A rail-guided pallet shuttle has a side roller near each corner, and this part holds it. Measure from the roller's upright axis and from the rail ledge. The shuttle's wall is a flat vertical face 55.5 mm inboard of the axis. It has two M8 threads 64 mm above the ledge, 11 mm to either side of the axis. The roller is 60 mm across. It turns on a hollow post whose 16 mm foot must sit 21 mm above the ledge, and an M8 screw comes down through the post. The roller pushes inboard with up to 1.7 kN, acting 35 mm above the ledge. Stay at least 10 mm above the ledge, and inside the roller's outer edge. We need 600 a year for a dry indoor site.

An angle does this job: one leg flat on the wall, the other under the roller. It is laser-cut from 7.9 mm mild steel and folded once, with a 10 mm inner radius. The holes are drilled after folding, so the bend cannot shift the roller.

The push acts 18 mm above the middle of the lower leg, which gives 1.7 kN x 18 mm = 31 N m. At the post's thread 36 mm of the 44 mm width remains, or 378 mm3, so bending is about 81 MPa. The sheet also gives the M8 screw a full diameter of thread, so no nut hangs below. The underside clears the ledge by 13 mm.

The upright leg is 64 mm tall. The roller pushes within that height, so it presses the leg against the wall and does not pry it off. Two 9 mm holes take the wall screws. The lower leg ends 15 mm past the axis, well inside the roller's edge.

CAD program (CadQuery, mm):

```python
"""Guide bracket. An angle on the outer wall; the roller's axis is the z axis, and z = 0 is the bracket's underside, 13 mm above the rail ledge."""

import cadquery as cq

WALL = 9.53
MEMBER = 7.94
CLEAR = {3: 3.4, 4: 4.5, 5: 5.5, 6: 6.6, 8: 9.0, 10: 11.0}
OUTER_X = 405
GUIDE_X = 470
GUIDE_BRACKET_Z = 13
GUIDE_BRACKET_W = 44
GUIDE_BEND_R = 10
GUIDE_SCREWS = [(-11, 64), (11, 64)]

back = OUTER_X + WALL - GUIDE_X
root, half = back + MEMBER + GUIDE_BEND_R, GUIDE_BRACKET_W / 2
out = GUIDE_BEND_R + MEMBER

bracket = (
    cq.Workplane("XZ")
    .moveTo(15, 0)
    .lineTo(root, 0)
    .tangentArcPoint((back, out), relative=False)
    .lineTo(back, 64)
    .lineTo(back + MEMBER, 64)
    .lineTo(back + MEMBER, out)
    .tangentArcPoint((root, MEMBER), relative=False)
    .lineTo(15, MEMBER)
    .close()
    .extrude(half, both=True)
    .edges("|Z and >X")
    .fillet(10)
)

roller_hole = cq.Workplane("XY").circle(8 / 2).extrude(MEMBER)
screw_holes = (
    cq.Workplane("YZ", origin=(back, 0, 0))
    .pushPoints([(y, z - GUIDE_BRACKET_Z) for y, z in GUIDE_SCREWS])
    .circle(CLEAR[8] / 2)
    .extrude(MEMBER)
)

result = bracket.cut(roller_hole).cut(screw_holes)
```
